Two arm links of a tilting head hinge on this pin. Distances are from its middle, the same both ways.

- Two tapered roller bearings, 45 mm bore, sit between 69 and 89 mm. Their inner rings must slide on by hand and be set from outside.
- From 89 mm outward, end caps with a 45.04 H7 bore hold the pin. They sit in the other link's lugs, whose middles are at 109 mm.
- Each cap's floor is at 114 mm. A pack of shims, nominally 1 mm, goes between floor and pin to set the bearings.
- Four M6 screws on a 26 mm circle pull each cap on; 12 mm of their length reaches past the shims.

Load: up to 11 kN at each bearing, swinging slowly through about 80°. The bearings are sealed and greased. Yearly need: 120.

Bearings and caps share one diameter, so the simplest pin is a plain cylinder with no shoulders: 45 mm, ground over its whole length. It is drawn with h6, and that misses a need: the rings' bores are up to 12 µm under size, so the tightest pairs overlap by 12 µm and don't slide on by hand. The fit must change to f6, 25 to 41 µm under size, which gives every ring at least 13 µm of play. The rings then slide on from either end, and the shims do the work of a shoulder.

The length is 226 mm, which puts each end 1 mm short of the cap's floor.

Strength is not what sets the diameter. The bearing load acts 30 mm from the lug's middle: 11 kN × 30 mm = 330 N m, or 37 MPa. I choose 42CrMo4 because the ground surface must resist marking when rings and caps are slid on and off.

It is faced from bright bar, so little is turned away. Each end has four M6 threads, 15 mm deep, and a 1 mm chamfer that leads the rings on.

CAD program (OpenSCAD, mm):

```openscad
// Elbow pin, along z from one end at z = 0; its middle is at z = 113.

$fn = 96;
eps = 0.01;

ARM_BEARING = [45, 75, 20, 15.5];  // 32009: bore, outside, width, cup
ELBOW_PIN_L = 226;
CAP_CIRCLE = 26;
CAP_THREAD = 15;
CAP_SIZE = 6;
PITCH = 1;

function drill_depth(depth) = depth + 3 * PITCH;

// Blind hole down from z = 0.
module hole(d, depth) {
    translate([0, 0, -depth])
        cylinder(d = d, h = depth + eps);
}

// Blind thread down from z = 0, with the tap drill's run-on.
module tapped(size, depth) {
    hole(size, depth);
    hole(size - PITCH, drill_depth(depth));
}

module cap_holes() {
    for (k = [0:3])
        rotate([0, 0, 45 + 90 * k])
            translate([CAP_CIRCLE / 2, 0, 0])
                tapped(CAP_SIZE, CAP_THREAD);
}

module elbow_pin_blank() {
    r = ARM_BEARING[0] / 2;
    rotate_extrude()
        polygon([
            [0, 0],
            [r - 1, 0],
            [r, 1],
            [r, ELBOW_PIN_L - 1],
            [r - 1, ELBOW_PIN_L],
            [0, ELBOW_PIN_L]
        ]);
}

difference() {
    elbow_pin_blank();
    translate([0, 0, ELBOW_PIN_L]) cap_holes();
    mirror([0, 0, 1]) cap_holes();
}
```
